A one-hand cable cutter has two steel handles that need a comfortable, secure hold. One grip design serves both, so 60,000 are needed a year.

- Each handle is a channel of 2 mm sheet, 13 mm wide outside, with its open side toward the other handle.
- Measured from a datum line along the open side, the channel's back stands 16.3 mm away at the top of the hold, 13.6 mm at 60 mm below it and 15.8 mm near the end. The steel ends 97 mm below the top.
- The palm presses on the back with up to 400 N.
- A gloved hand must not slide up past the top toward the blades.
- The grip must not twist or creep off the steel, in rain or with oily hands.
- No voltage rating is asked for.

Sixty thousand a year pays for a mould, so I mould soft PVC, about 75 Shore A, straight onto the steel. It wraps the channel outside and also lines its inside walls with 1.8 mm. The plastic thus holds the sheet from both sides and cannot twist or peel off. A slide forms the remaining hollow, which flares by 0.4 mm toward its mouth so that the slide can draw.

Outside, the sides are 1.5 to 1.8 mm thick and the palm side up to about 3 mm. The back follows the steel's waist and swells again near the end, which helps to keep the hand from slipping off. The bottom closes over the steel's end.

At the top a guard stands 18.6 mm proud of the back. It is 23 mm wide and 6.6 mm thick at its middle, with a 2 mm blend where it meets the grip.

The part in CadQuery (millimetres):

```python
"""Grip."""

import cadquery as cq
from math import acos, atan2, cos, degrees, hypot, pi, radians, sin


def polar(r, angle, about=(0, 0)):
    return about[0] + r * cos(radians(angle)), about[1] + r * sin(radians(angle))


def on(origin, *points):
    """Points (x, y, ...) of a shifted frame, seen from outside it."""
    return [(origin[0] + x, origin[1] + y, *rest) for x, y, *rest in points]


BASE_T = 9
BLADE_T = 7.6
BLADE_GAP = 0.04
SHEET = 2
NECK_W = 12.5
NECK_R = 5
MID = BLADE_GAP + BLADE_T / 2
SLIP = 0.1
PAWL_PIN = (-7, -6.1)
STOP_X = -8  # places a spur on the steel's upper end, well above the grip
MOVING_GRIP = (-8.3, -82.3)
GRIP = [(9.5, 0, 18.3, 16), (0, 0, 19.4, 16.6), (-15, 0, 18.6, 16.6), (-30, 0, 17.5, 16.4),  # y, front, back
        (-45, 0, 16.1, 16.2), (-60, 0.2, 15.3, 16), (-74, 1.6, 15.7, 16), (-85, 3.7, 17, 16),
        (-94, 6.4, 18.2, 16), (-102, 6.7, 17.2, 15), (-107.5, 8, 14.2, 10), (-110, 9.4, 11.8, 3)]
GUARD = [(-11.5, 35, 2.8), (0, 38, 3.3), (11.5, 35, 2.8)]  # z, tip, half thickness
GUARD_ROOT, GUARD_ROUND, GUARD_BLEND = 6, 2.5, 2
DRIP, DRIP_R = (10.6, -110.2), 1.6
LINING, LINING_FLARE, LINING_END, TRIM_PLAY = 1.8, 0.4, (-110, 10), 0.1  # the grip inside the channel
OPEN, TAIL_W, TAIL_R = -10, 13, 6  # the channel's edge before trimming, its width and its corner
CRANK = MID + BASE_T / 2  # the sideways step in the other handle's neck; here it only deepens the trimming outline
TAIL = [(13, 16.9), (0, 16.3), (-20, 15.7), (-40, 14.5), (-60, 13.6), (-75, 14.1), (-88, 15.6), (-100, 15.8)]  # y, the steel's back
TAIL_EDGE = [(100, -52, 98.4), (12, -93, 4), (25, -97, 0)]
MOVING_NECK = (100, 17, NECK_W, 0)
NECK_END = 32
BACK_END = 2.4
EYE = [*on((0, BACK_END), (15, 0, 0), (7.8, 0.5, -0.5)), (-1, 0.5, 8.4)]
SPUR = on((STOP_X + SLIP, 0), (2, 11, 2), (-3.5, 4.5, -3.5))
WAIST = [(-1.1, 26, 0), (-28.4, 0, -30)]  # alike on both handles, which share the grip's mould
MOVING_CHEEK = [*on((-MOVING_GRIP[0], -MOVING_GRIP[1]), *EYE, *SPUR, (*PAWL_PIN, 5.8)), *WAIST]


def outline_edges(arcs, grow=0):
    """The tangents from arc to arc, and the arcs between them."""
    lines = []
    for (x, y, r), (u, v, s) in zip(arcs, arcs[1:] + arcs[:1]):
        normal = degrees(atan2(v - y, u - x) - acos((r - s) / hypot(u - x, v - y)))
        lines.append((cq.Vector(*polar(r + grow, normal, (x, y))), cq.Vector(*polar(s + grow, normal, (u, v)))))
    edges = []
    for (start, end), (following, _) in zip(lines, lines[1:] + lines[:1]):
        edges.append(cq.Edge.makeLine(start, end))
        if end != following:
            edges.append(cq.Edge.makeTangentArc(end, end - start, following))
    return edges


def contour(arcs, grow=0):
    return cq.Wire.assembleEdges(outline_edges(arcs, grow))


def section(y, front, back, width, back_r, front_r=0, z=0, flare=0):
    """A section across a handle, round at the back."""
    side, lip = width / 2 - back_r, width / 2 - front_r + flare
    outline = contour([(front + front_r, z - lip, front_r), (back - back_r, z - side, back_r),
                       (back - back_r, z + side, back_r), (front + front_r, z + lip, front_r)])
    return outline.moved(cq.Location(cq.Plane.named("XZ", (0, y, 0))))


def loft(sections):
    return cq.Workplane(obj=cq.Solid.makeLoft(sections))


def trough(neck, inset=0, steps=6):
    """The outside of a handle's channel, or its inside: a straight neck, an S that keeps its wall, and the tail."""
    (top, back, width, crank), (end, tail_back) = neck, TAIL[0]

    def blend(y, turn):
        share, slope = (1 + cos(turn)) / 2, crank * pi / 2 * sin(turn) / (NECK_END - end)
        x, w, r = (a + share * (b - a) for a, b in ((tail_back, back), (TAIL_W, width), (TAIL_R, NECK_R)))
        return section(y, OPEN - inset, x - inset, w - 2 * inset * hypot(1, slope), r - inset, z=share * crank)

    return (
        loft([blend(y, 0) for y in (top, NECK_END)])
        .union(loft([blend(NECK_END + (end - NECK_END) * k / steps, pi * k / steps) for k in range(steps + 1)]))
        .union(loft([section(y, OPEN - inset, x - inset, TAIL_W - 2 * inset, TAIL_R - inset) for y, x in TAIL]))
    )


def channel(neck, cheek, grow=0):
    """A pressed handle, trimmed to its outline."""
    outline = (
        cq.Workplane("XY")
        .add(contour(cheek + TAIL_EDGE, grow))
        .toPending()
        .extrude(TAIL_W + CRANK, both=True)
    )
    return trough(neck).cut(trough(neck, SHEET)).intersect(outline)


def grip_body():
    guard = (
        loft([contour([(GUARD_ROOT, 0, r), (tip - r, 0, r)]).moved(cq.Location((0, 0, z))) for z, tip, r in GUARD])
        .faces("|Z").edges().fillet(GUARD_ROUND)
    )
    handle = loft([section(y, front, back, width, min(0.47 * width, 0.7 * (back - front)),
                           min(2.5, 0.25 * (back - front)))
                   for y, front, back, width in GRIP])
    return (
        guard.union(handle)
        # the seam where the guard leaves the grip
        .edges(cq.selectors.BoxSelector((0, -4, -8.8), (21, 4, 8.8), boundingbox=True))
        .fillet(GUARD_BLEND)
        .union(cq.Workplane("XY", origin=(*DRIP, 0)).sphere(DRIP_R))
    )


def grip_groove():
    """The hollow that the grip leaves in the channel."""
    inset = SHEET + LINING
    return loft([section(y, OPEN, back - inset, TAIL_W - 2 * inset - LINING_FLARE, TAIL_R - inset, flare=LINING_FLARE)
                 for y, back in TAIL + [LINING_END]])


result = grip_body().cut(grip_groove()).cut(channel(MOVING_NECK, MOVING_CHEEK, TRIM_PLAY))
```
